The forearm carries a robot's tilting wrist and the two motors that drive it. Datum: the wrist centre, x forward, y along the tilt axis.

Its rear joint is a hub 514.4 mm behind, with a Ø62 × 3 spigot, six M6 threads on Ø102 and, midway between two of them, a 5 mm dowel at 51 mm radius toward +y. At the front an 82 mm wide, Ø88 body tilts 115 degrees each way, with a nose reaching 110 mm out.

A reducer on the +y side of that body and a bearing housing on the other each need a Ø63 bore and six M4 threads on Ø71, with their flanges seated 54 mm from the centre. A 60 mm motor lies across, 165 mm behind the centre, and a 40 mm motor 103.5 mm behind. The first drives a belt outside the reducer, the second a belt outside the bearing housing, and each must slide for tension. A 4 mm pin, put through the fork on the bearing's side 43.5 mm ahead of the centre, sets the body's zero; a cap shuts its hole in use.

Cables arrive on the rear axis. Bending at the rear joint reaches 300 N·m. Wrist protection is IP54; 800 a year.

I sand-cast the forearm on its side in A356, hardened to T6, with cores for the hollow, the fork and the flutes on the parting.

The rear is a round neck with a 60 mm bore for the cables. Six flutes leave six ribs between them, and each flute ends at a flange screw, so the M6 screws can be laid in from the side onto spot-faced seats. Even without the ribs, the ring between the bore and the flute floors, Ø60 to Ø70, has a section modulus of 15,500 mm³. At 300 N·m it is stressed to 19 MPa; the casting yields at 165.

The fork is 140 mm across and its gap 86 mm, which leaves 2 mm on each side of the tilting body. The throat is rounded back so that the nose clears at full tilt.

Both cheeks have an oval belt recess, 300 × 118 mm over its rim, with a flat rim for a sealed cover. Windows in the recess floors let each motor in from its belt's side.

The model, in FreeCAD:

```python
"""Forearm."""

import math
import FreeCAD as App
import Part
from FreeCAD import Vector


class Screws:
    def __init__(self, d, length, grip, points):
        self.d, self.length, self.grip, self.points = d, length, grip, points


def polar(radius, degrees):
    return radius * math.cos(math.radians(degrees)), radius * math.sin(math.radians(degrees))


def circle_of(count, d, start=0.0):
    return [polar(d / 2, start + 360 * k / count) for k in range(count)]


FOREARM = 634.4
PLAY = 0.04
LEAD_IN = 0.5
DRAFT = 1.5
PITCH = {3: 0.5, 4: 0.7, 5: 0.8, 6: 1, 8: 1.25, 10: 1.5, 12: 1.75, 14: 2}
CLEARANCE = {3: 3.4, 4: 4.5, 5: 5.5, 6: 6.6, 8: 9, 10: 11, 12: 13.5, 14: 15.5}
SW17_BODY = 63
SW17_THICK = 8
DOWEL_FLOAT = 0.5  # the rear joint's dowel stands in a radial slot, with so much room toward the pilot and away from it
BELT_PITCH = 3
J5_BELT, J6_BELT = (145, 30, 40), (100, 30, 32)  # teeth of belt, motor pulley and driven pulley
EARTH = Screws(5, 8, 0.6, [(0, 0)])
FOREARM_DOWEL = (5, 12, 51)  # diameter, length, and radius it stands at
J5_ZERO = 43.5
FOREARM_START = 120
FOREARM_SCREWS, SPOT_FACE = Screws(6, 25, 10, circle_of(6, 102, 30)), (50, 1, 69)  # the spot faces: across, deep, and their centres' radius
SHELL = 3
FOREARM_BACK, FORK_HALF, FORK_GAP, FORK_FLOOR, FORK_WEB, FORK_RIM = FOREARM_START - FOREARM, 70, 43, 54, 7, 11
OVAL = [(0, 0, 59), (-195, 0, 46)]
GASKET_GAP = 1
FOREARM_ROWS = [(-506, 56, 56, 2), (-492, 48, 48, 2), (-470, 43, 43, 2), (-420, 42, 42, 2), (-350, 42, 43, 2), (-300, 43, 47, 2.3),
                (-260, 44, 55, 2.8), (-225, 45, 63, 3.5), (-190, 45, 65, 4)]
FOREARM_FLANGE, FOREARM_PILOT, NECK_BORE, FLUTE_FLOOR, FLUTE_WIDE, FLUTE_END, TIE_BAR = 120, 62, 60, 35, 27, -285, (-258, 8)
FOREARM_RIM, THROAT = FOREARM_SCREWS.grip + SPOT_FACE[1], [(-98, 0, 40), (-150, 62, 40), (-150, -62, 40)]
PLATE = 6
THROAT_RIB = (8, 3)
THROAT_BLEND = 10
WRIST_BLEND = 4
J6_TIE = (-160, 31)  # a tie goes through this hole and the window beside it
J5_CASE = Screws(4, 20, SW17_THICK + 4, circle_of(6, 71, 30))
SUPPORT = Screws(4, 12, 4, J5_CASE.points)
J5_PLATE = Screws(4, 14, PLATE, [(-53, -8), (-53, 8), (41, -22), (41, 22)])
J6_PLATE = Screws(4, 14, PLATE, [(x, y) for x in (-32, 32) for y in (-14, 14)])
COVER_SCREWS = Screws(4, 12, SHELL + GASKET_GAP, [(54, 0), (-236, 0), *((x, s * z) for x, z in ((-33, 52), (-131, 45), (-208, 39)) for s in (1, -1))])


def belt_span(belt):
    """Distance between the pulleys of a toothed belt."""
    teeth, small, large = belt
    free = BELT_PITCH * (teeth - (small + large) / 2)
    return (free + math.sqrt(free**2 - 2 * (BELT_PITCH * (large - small) / math.pi) ** 2)) / 4


J5_MOTOR_X, J6_MOTOR_X = -belt_span(J5_BELT), -belt_span(J6_BELT)


def near(y, x=0, z=0):
    return App.Placement(Vector(x, y, z), App.Rotation(Vector(1, 0, 0), 90))


def far(y, x=0, z=0):
    return App.Placement(Vector(x, y, z), App.Rotation(Vector(1, 0, 0), -90))


def front(x, y=0, z=0):
    return App.Placement(Vector(x, y, z), App.Rotation(Vector(0, 0, 1), 90) * App.Rotation(Vector(1, 0, 0), 90))


def rear(x, y=0, z=0):
    return App.Placement(Vector(x, y, z), App.Rotation(Vector(0, 0, 1), -90) * App.Rotation(Vector(1, 0, 0), 90))


def moved(face, x=0, y=0, z=0, turn=0):
    return face * App.Placement(Vector(x, y, z), App.Rotation(Vector(0, 0, 1), turn))


def hull(circles, inset=0.0, z=0.0):
    """The outline round circles (x, y, r) that follow one another counter-clockwise."""
    rounds = [(Vector(x, y, z), r - inset) for x, y, r in circles]
    pairs = list(zip(rounds, rounds[1:] + rounds[:1]))
    ways = [math.degrees(math.atan2(b.y - a.y, b.x - a.x) - math.acos((r - s) / a.distanceToPoint(b))) for (a, r), (b, s) in pairs]
    edges = []
    for k, ((a, r), (b, s)) in enumerate(pairs):
        sweep = (ways[k] - ways[k - 1]) % 360
        first, middle, last = [a + Vector(*polar(r, ways[k - 1] + sweep * f), 0) for f in (0, 0.5, 1)]
        edges.append(Part.Arc(first, middle, last).toShape())
        edges.append(Part.LineSegment(last, b + Vector(*polar(s, ways[k]), 0)).toShape())
    return Part.Wire(edges)


def corners(x0, x1, y0, y1, r):
    return [(x0 + r, y0 + r, r), (x1 - r, y0 + r, r), (x1 - r, y1 - r, r), (x0 + r, y1 - r, r)]


def tiers(face, circles, rows):
    """A solid on an outline that is set in at each height: rows of (height, inset)."""
    return Part.makeLoft([hull(circles, inset, z) for z, inset in rows], True, True).transformed(face.toMatrix())


def prism(face, circles, high):
    return Part.Face(hull(circles)).extrude(Vector(0, 0, high)).transformed(face.toMatrix())


def spun(profile, face):
    """A turned solid from a profile of (diameter, z)."""
    points = [Vector(d / 2, 0, z) for d, z in profile]
    outline = Part.Face(Part.makePolygon(points + points[:1]))
    return outline.revolve(Vector(0, 0, 0), Vector(0, 0, 1), 360).transformed(face.toMatrix())


def spline(points, start, end):
    """A cubic edge that passes the points at parameters 0, 1, 2 and so on, with the given derivatives at its ends."""
    last = len(points) - 1
    shares, slopes = [0], [start]
    for k in range(1, last):
        shares.append(1 / (4 - shares[-1]))
        slopes.append(((points[k + 1] - points[k - 1]) * 3 - slopes[-1]) * shares[-1])
    slopes.append(end)
    for k in range(last - 1, 0, -1):
        slopes[k] = slopes[k] - slopes[k + 1] * shares[k]
    inner = [points[k] * 2 - points[k + 1] + (slopes[k] * 2 + slopes[k + 1]) * (1 / 3) for k in range(1, last)]
    poles = [points[0], points[0] + start * (1 / 3), *inner, points[-1] - end * (1 / 3), points[-1]]
    curve = Part.BSplineCurve()
    curve.buildFromPolesMultsKnots(poles, [4] + [1] * (last - 1) + [4], [float(k) for k in range(last + 1)], False, 3)
    return curve.toShape()


def section(x, high, wide, fullness):
    """A rounded outline across x that leans in from the parting y = 0; fullness 2 is an ellipse, 6 nearly square."""
    lean = math.tan(math.radians(DRAFT)) * wide * min(fullness - 2, 1)
    edges = []
    for side in (-wide, wide):
        fine = []
        for k in range(401):
            t = k * math.pi / 400
            rise = abs(math.sin(t)) ** (2 / fullness) if 0 < k < 400 else 0
            fine.append(Vector(x, side * rise, (high - lean * rise) * math.copysign(abs(math.cos(t)) ** (2 / fullness), math.cos(t))))
        run = [0]
        for a, b in zip(fine, fine[1:]):
            run.append(run[-1] + a.distanceToPoint(b))
        step = run[-1] / 12
        points = [fine[0]]
        for k in range(1, 12):
            i = max(j for j in range(400) if run[j] <= k * step)
            points.append(fine[i] + (fine[i + 1] - fine[i]) * ((k * step - run[i]) / (run[i + 1] - run[i])))
        points.append(fine[-1])
        speed = step / math.hypot(side, lean)
        edges.append(spline(points, Vector(0, side, -lean) * speed, Vector(0, -side, -lean) * speed))
    return Part.Wire(edges)


def sculpted(rows, count=16):
    """A smooth solid along x, parted at y = 0, through rows (x, half height, half width, fullness)."""
    steps = [math.hypot(b[0] - a[0], max(abs(b[1] - a[1]), abs(b[2] - a[2]))) for a, b in zip(rows, rows[1:])]
    rates = [[(v - u) / h for u, v in zip(a, b)] for a, b, h in zip(rows, rows[1:], steps)]
    slopes = [rates[0], *([2 * p * q / (p + q) if p * q > 0 else 0 for p, q in zip(a, b)] for a, b in zip(rates, rates[1:])), rates[-1]]
    outlines = []
    for i in range(count):
        s, k = i * sum(steps) / (count - 1), 0
        while k < len(steps) - 1 and s > steps[k]:
            s, k = s - steps[k], k + 1
        t, h = s / steps[k], steps[k]
        row = [(1 + 2 * t) * (1 - t) ** 2 * a + t * (1 - t) ** 2 * h * p + t * t * (3 - 2 * t) * b + t * t * (t - 1) * h * q
               for a, b, p, q in zip(rows[k], rows[k + 1], slopes[k], slopes[k + 1])]
        outlines.append(section(*row))
    return Part.makeLoft(outlines, True, False, False, 8)


def seat(face, d, depth):
    return [spun([(0, 0), (d + 2 * LEAD_IN, 0), (d, -LEAD_IN), (d, -depth), (0, -depth)], face)]


def holes(face, points, d, depth):
    return [Part.makeCylinder(d / 2, depth, Vector(x, y, -depth)).transformed(face.toMatrix()) for x, y in points]


def tapped(face, screws, through=None):
    d, pitch = screws.d, PITCH[screws.d]
    depth = through + 2.5 * pitch if through else math.ceil(screws.length - screws.grip + 1.5 * pitch)
    drilled = depth + 2 * pitch
    profile = [(0, 0), (d, 0), (d, -depth), (d - pitch, -depth), (d - pitch, -drilled), (0, -drilled)]
    return [spun(profile, moved(face, x, y)) for x, y in screws.points]


def clear(face, screws):
    """Clearance holes down from the given face."""
    return holes(face, screws.points, CLEARANCE[screws.d], screws.grip)


def dowel_slot(face, dowel):
    """Its flanks clock the link, and the pilot alone centres it."""
    d, length, radius = dowel
    outline = [(radius + side * DOWEL_FLOAT, 0, (d + PLAY) / 2) for side in (-1, 1)]
    return [tiers(face, outline, [(-length / 2 - 0.5, 0), (-LEAD_IN, 0), (0, -LEAD_IN)])]


J5_PLATE_FACE, J6_PLATE_FACE, FOREARM_EARTH = far(FORK_FLOOR, J5_MOTOR_X), near(-FORK_FLOOR, J6_MOTOR_X), near(-FORK_FLOOR, -148, -30)
FOREARM_CUTS = {
    "pilot": seat(rear(FOREARM_BACK), FOREARM_PILOT, 4),
    "flange screws": clear(rear(FOREARM_BACK), FOREARM_SCREWS),
    "dowel": dowel_slot(moved(rear(FOREARM_BACK), turn=180), FOREARM_DOWEL),
    "reducer seat": seat(far(FORK_FLOOR), SW17_BODY, FORK_FLOOR - FORK_GAP),
    "support seat": seat(near(-FORK_FLOOR), SW17_BODY, FORK_FLOOR - FORK_GAP),
    "reducer screws": tapped(far(FORK_FLOOR), J5_CASE, FORK_FLOOR - FORK_GAP),
    "support screws": tapped(near(-FORK_FLOOR), SUPPORT, FORK_FLOOR - FORK_GAP),
    "J5 plate screws": tapped(J5_PLATE_FACE, J5_PLATE, FORK_WEB),
    "J6 plate screws": tapped(J6_PLATE_FACE, J6_PLATE, FORK_WEB),
    "far cover screws": tapped(far(FORK_HALF), COVER_SCREWS),
    "near cover screws": tapped(near(-FORK_HALF), COVER_SCREWS),
    "earth screw": tapped(FOREARM_EARTH, EARTH, FORK_WEB),
    "tie hole": holes(near(-FORK_FLOOR), [J6_TIE], 5, FORK_WEB),
    "zero pin hole": holes(near(-FORK_FLOOR), [(J5_ZERO, 0)], 4, FORK_FLOOR - FORK_GAP + 1),
}


def flute(angle, high=34):
    """One of six hollows between the neck's ribs; each ends at a flange screw."""
    flange, r, flare = FOREARM_BACK + FOREARM_RIM, FLUTE_WIDE / 2, math.tan(math.radians(30))
    rows = [(0, r - 5, flange + 8, FLUTE_END - 12),
            *((1.5 + z, r + z * flare, flange + cove, FLUTE_END + 1.5 * z) for z, cove in ((0, 3.5), (2.5, 1), (6.5, 0), (high, 0)))]
    blend, bulge = WRIST_BLEND, WRIST_BLEND * (1 - math.sqrt(0.5))
    outlines = []
    for level, half, start, end in rows:
        z = FLUTE_FLOOR + level
        a, b = Vector(end - 2 * half, -half, z), Vector(end - 2 * half, half, z)
        nose = spline([a, Vector(end, 0, z), b], Vector(3 * half, 0, 0), Vector(-3 * half, 0, 0))
        c, d = Vector(start + blend, half, z), Vector(start, half - blend, z)
        e, f = Vector(start, blend - half, z), Vector(start + blend, -half, z)
        outlines.append(Part.Wire([
            nose,
            Part.LineSegment(b, c).toShape(),
            Part.Arc(c, Vector(start + bulge, half - bulge, z), d).toShape(),
            Part.LineSegment(d, e).toShape(),
            Part.Arc(e, Vector(start + bulge, bulge - half, z), f).toShape(),
            Part.LineSegment(f, a).toShape(),
        ]))
    return Part.makeLoft(outlines, True, True).removeSplitter().rotated(Vector(0, 0, 0), Vector(1, 0, 0), angle)


def throat():
    """The gap between the fork's cheeks, with a rib along the middle of its floor."""
    (wide, high), (x, _, r) = THROAT_RIB, THROAT[0]
    rib = tiers(near(0), [(x + high + 6, 0, r - 6), (x - 10, 0, r - 6)], [(-wide / 2 - 2, high + 1), (-wide / 2 + 1, 0), (wide / 2 - 1, 0), (wide / 2 + 2, high + 1)])
    gap = Part.makeBox(190, 2 * FORK_GAP, 150, Vector(-115, -FORK_GAP, -75))
    gap = gap.cut(prism(near(FORK_GAP + 1), THROAT, 2 * FORK_GAP + 2))
    floor_edges = [e for e in gap.Edges if abs(e.CenterOfMass.y) > wide and e.BoundBox.XMax < 0]
    return gap.makeFillet(THROAT_BLEND, floor_edges).cut(rib)


def spot_faces():
    """Flat seats for the washers of the flange screws."""
    d, deep, radius = SPOT_FACE
    return [Part.makeCylinder(d / 2, deep + 1, Vector(FOREARM_BACK + FOREARM_SCREWS.grip, y, z), Vector(1, 0, 0)) for y, z in circle_of(6, 2 * radius, 30)]


def belt_recess(side, floor=FORK_FLOOR):
    return tiers(side(0), OVAL, [(floor, FORK_RIM + 1), (FORK_HALF + 4, FORK_RIM)])


def forearm_flange():
    return spun([(0, 0), (FOREARM_FLANGE, 0), (FOREARM_FLANGE, FOREARM_RIM - 2), (FOREARM_FLANGE - 4, FOREARM_RIM), (0, FOREARM_RIM)], front(FOREARM_BACK))


def forearm_body():
    """The neck from the flange on, and the fork's oval, with a fillet all along the seam."""
    neck = sculpted(FOREARM_ROWS, 24).cut(forearm_flange())
    body = neck.fuse(tiers(near(0), OVAL, [(-FORK_HALF, 0), (4 - FORK_HALF, -1.5), (0.5, -3), (FORK_HALF - 4, -1.5), (FORK_HALF, 0)]))
    seam = [e for e in body.Edges if all(-250 < v.X < -205 for v in e.Vertexes)]
    return body.makeFillet(10, seam)


def forked_body():
    body = forearm_body().cut(throat())
    # the rim of the throat, on the outside of the fork
    rim = [e for e in body.Edges
           if all(v.X > THROAT[0][0] and abs(v.Y) < FORK_GAP + 1 and max(v.X, abs(v.Z)) > 50 for v in e.Vertexes)]
    return body.makeFillet(WRIST_BLEND, rim)


def forearm_room():
    """The cable way up the neck and the room for both wrist motors, with their windows."""
    inner, r = FORK_FLOOR - FORK_WEB, NECK_BORE / 2
    room = tiers(near(0), OVAL, [(-inner, 7), (3 - inner, 4), (inner - 3, 4), (inner, 7)])
    room = room.common(prism(near(inner + 1), [(x - 7, z, radius) for x, z, radius in (THROAT[0], THROAT[1], (-300, 62, 40), (-300, -62, 40), THROAT[2])], 2 * inner + 2))
    rows = [(FOREARM_BACK, r - 2, r - 2, 2), (-470, r, r, 2), (-330, r, r, 2), (FLUTE_END, r, r + 1, 2), (-252, 37, 44, 2.6), (-215, 38, 45, 3.2)]
    room = room.fuse(sculpted(rows, 24))
    room = room.fuse(prism(far(inner - 4, J5_MOTOR_X), corners(-44, 33, -32, 32, 6), FORK_WEB + 4))
    room = room.fuse(prism(near(4 - inner, J6_MOTOR_X), corners(-23, 23, -23, 38, 5), FORK_WEB + 4))
    return room.fuse(prism(near(4 - inner), corners(-228, -150, -27, 27, 24), FORK_WEB + 4))


def tie_bar():
    """A bridge cast into the neck for the cable tie."""
    side = near(TIE_BAR[1] + 3, TIE_BAR[0])
    return prism(side, corners(-14, 14, -41, 4, 3), 6).cut(prism(side, corners(-7, 7, -24, -4, 4), 6))


forearm = forked_body()
for k in range(6):
    forearm = forearm.cut(flute(60 * k))
forearm = forearm.fuse(forearm_flange())
forearm = forearm.cut([belt_recess(near), belt_recess(far)])
forearm = forearm.cut(forearm_room())
forearm = forearm.fuse(tie_bar())
forearm = forearm.cut(spot_faces() + sum(FOREARM_CUTS.values(), []))

result = forearm
Part.show(result)
```
